This part carries the front row of 28 clamp fingers in a seam welder and slides 3 mm either way to set the gap at the seam. Across, from the fingers' pivot line, twelve M8 screws, driven from below on washers into the table above, stand 41 mm outward, eight M6 screws up into the pivot rail stand 14 mm outward and 28 return springs of 14 mm diameter stand 64 mm inward; along, from the table's end plate, they start at 56, 55 and 74 mm with pitches of 180, 285 and 72 mm, in a space 2105 mm long. The pivot pulls down with 10.8 kN in use and 23 kN at most, each spring adds up to 67 N, large shells pass close beneath, and the row is lifted in past a 30 mm square guide at the column, 54 to 84 mm inward of the pivot line; 60 are needed a year.

The carrier is a long, flat plate loaded along one side of its screws. I cut it by laser from 12 mm S235, 2095 x 140 mm, leaving 10 mm of the space free for fitting.

At 23 kN the moment at the screw line is 23,000 × 41 plus 28 × 67 × 105, about 1.14 kN m. Over the length left between slots that is about 24 MPa, so 12 mm is ample. The thickness also has to house screw heads and springs.

- Twelve slots, 9 mm wide with 6 mm between end centres, give the 3 mm of setting each way.
- The M6 heads sink 6.5 mm into the underside, so no passing shell can catch them. The M8 heads and washers hang 9.6 mm below it, but so far out a round shell has curved away: one of 1 m diameter clears them by over 30 mm.
- Pockets of 15 mm diameter and 5 mm depth keep the springs in place.
- A 30 x 30 mm corner notch lets the finished row rise straight past the guide.

Pockets and counterbores are milled after cutting.

The model, in build123d:

```python
"""Front carrier.

Its own origin is on the pivot line and the underside, at mid-length, 1052.5 mm from the table's end plate; outward is -y.
The lists of places along the row count from the end plate's outer face, 20 mm further back.
"""

from functools import cache
from build123d import *

Z = Vector(0, 0, 1)
ORIGIN = [(0, 0, 0)]
STANDING = (Align.CENTER, Align.CENTER, Align.MIN)
CLEAR = {3: 3.4, 4: 4.5, 5: 5.5, 6: 6.6, 8: 9, 10: 11, 12: 13.5, 16: 17.5, 24: 26}
HEAD = {3: 5.5, 4: 7, 5: 8.5, 6: 10, 8: 13, 10: 16, 12: 18, 16: 24}
END_T = 20
SIDE_BAR = 30
COLUMN_X = 2125
COLUMN_W = 540
GUIDE = 30
FINGERS = 28
FINGER_PITCH = 72
FIRST_FINGER = 94
FINGER_X = [FIRST_FINGER + k * FINGER_PITCH for k in range(FINGERS)]
HEEL_Y = 214
SPRING_Y = 150
POCKET_D = 15
CARRIER_POCKET = 5
ROW_MID, ROW_L = (END_T + COLUMN_X) / 2, COLUMN_X - END_T
CARRIER_L, CARRIER_T, CARRIER_IN, CARRIER_OUT, GAP_TRAVEL = ROW_L - 10, 12, 135, 275, 3  # with the opposite row's, the slots give tip gaps of 3 to 15
SIDE_BAR_Y = (COLUMN_W - SIDE_BAR) / 2
SOCKET_SCREW = 14
CARRIER_SCREW_X = [76 + 180 * k for k in range(12)]
SOCKET_SCREW_X = [ROW_MID + 285 * (k - 3.5) for k in range(8)]


def facing(at, way, across=None):
    """A place whose z axis points along way."""
    return Plane(origin=at, z_dir=way, x_dir=across).location


def boss(d, length, spots=ORIGIN, way=Z, mode=Mode.ADD):
    with Locations(*[facing(spot, way) for spot in spots]):
        Cylinder(d / 2, length, align=STANDING, mode=mode)


def holes(d, depth, spots=ORIGIN, way=Z):
    boss(d, depth, spots, way, Mode.SUBTRACT)


def counterbored(m, depth, spots, way):
    holes(CLEAR[m], depth, spots, way)
    holes(HEAD[m] + 1, m + 0.5, spots, way)


def on_bar(side, x):
    """Leaves the front row's places (side -1) as they are; side 1 would turn them end for end."""
    return ROW_MID - side * (x - ROW_MID)


def carrier(side):
    with BuildPart() as plate:
        with BuildSketch():
            with Locations((0, side * ((CARRIER_IN + CARRIER_OUT) / 2 - HEEL_Y))):
                Rectangle(CARRIER_L, CARRIER_OUT - CARRIER_IN)
            with Locations((CARRIER_L / 2, side * (CARRIER_IN - HEEL_Y))):
                RectangleRounded(2 * GUIDE, 2 * GUIDE, 6, mode=Mode.SUBTRACT)  # passes the root guide
            with Locations(*[(on_bar(side, x) - ROW_MID, side * (SIDE_BAR_Y - HEEL_Y)) for x in CARRIER_SCREW_X]):
                SlotCenterToCenter(2 * GAP_TRAVEL, CLEAR[8], rotation=90, mode=Mode.SUBTRACT)
        extrude(amount=CARRIER_T)
        holes(POCKET_D, CARRIER_POCKET, [(x - ROW_MID, side * (SPRING_Y - HEEL_Y), CARRIER_T) for x in FINGER_X], -Z)
        counterbored(6, CARRIER_T, [(x - ROW_MID, side * SOCKET_SCREW, 0) for x in SOCKET_SCREW_X], Z)
    return plate.part


@cache
def make_front_carrier():
    return carrier(-1)


result = make_front_carrier()
```
